The rear brake's cable housing runs along the top of a bicycle's top tube and needs holding there.

- Top tube: 25 mm in diameter. Datum is the crest of the tube.
- Housing: 5 mm in diameter, unbroken, pushed through lengthwise by the assembler. It must slide freely but not lift out.
- Load: a stray tug by hand; the brake's force stays inside the housing.
- The rider stands astride the tube, so nothing should rise more than 10 mm above it or present a sharp point.
- It is joined hot to the tube, and then lives in rain and mud.
- Three on each frame, 30,000 a year.

Almost no load and 30,000 pieces a year point to thin sheet from a progressive die: DC01, 0.8 mm thick, which curls without cracking and brazes easily.

The blank is a cross. Two of its arms make a foot 15 mm long and 2.4 wide, narrow enough to lie on the crest of a 25 mm tube with hardly any gap, and long enough for a run of brass at each end. The other two arms, 8.4 mm wide, curl up and over by 170 degrees with an inner radius of 2.7.

Together they form a tunnel 5.4 mm high and 7.8 wide, so the 5 mm housing slides through. The curled edges stop about 2.4 mm apart, too close for the housing to lift out. The whole loop stands 7 mm above the tube. Corners are rounded, and the piece is tumbled to take off burrs before brazing and paint.

The part in CadQuery (millimetres):

```python
"""Cable loop."""

import cadquery as cq

LOOP_T = 0.8
LOOP_R = 2.7

web = 2.4
width = 8.4
angle = 170
tip = 0.5
hinge = LOOP_T + LOOP_R

base = (
    cq.Workplane("XY")
    .box(15, web, LOOP_T, centered=(True, True, False))
    .edges("|Z")
    .fillet(0.8)
)

bend = (
    cq.Workplane("XZ", origin=(0, web / 2, 0))
    .moveTo(0, LOOP_T / 2)
    .rect(width, LOOP_T)
    .revolve(angle, (0, hinge), (1, hinge))
)

# The straight tip is rounded flat, then turned to the end of the bend
tab = (
    cq.Workplane("XY", origin=(0, web / 2, 0))
    .box(width, tip, LOOP_T, centered=(True, False, False))
    .edges("|Z and >Y")
    .fillet(0.4)
    .rotate((0, web / 2, hinge), (1, web / 2, hinge), angle)
)

flange = bend.union(tab)

result = base.union(flange).union(flange.mirror("XZ"))
```
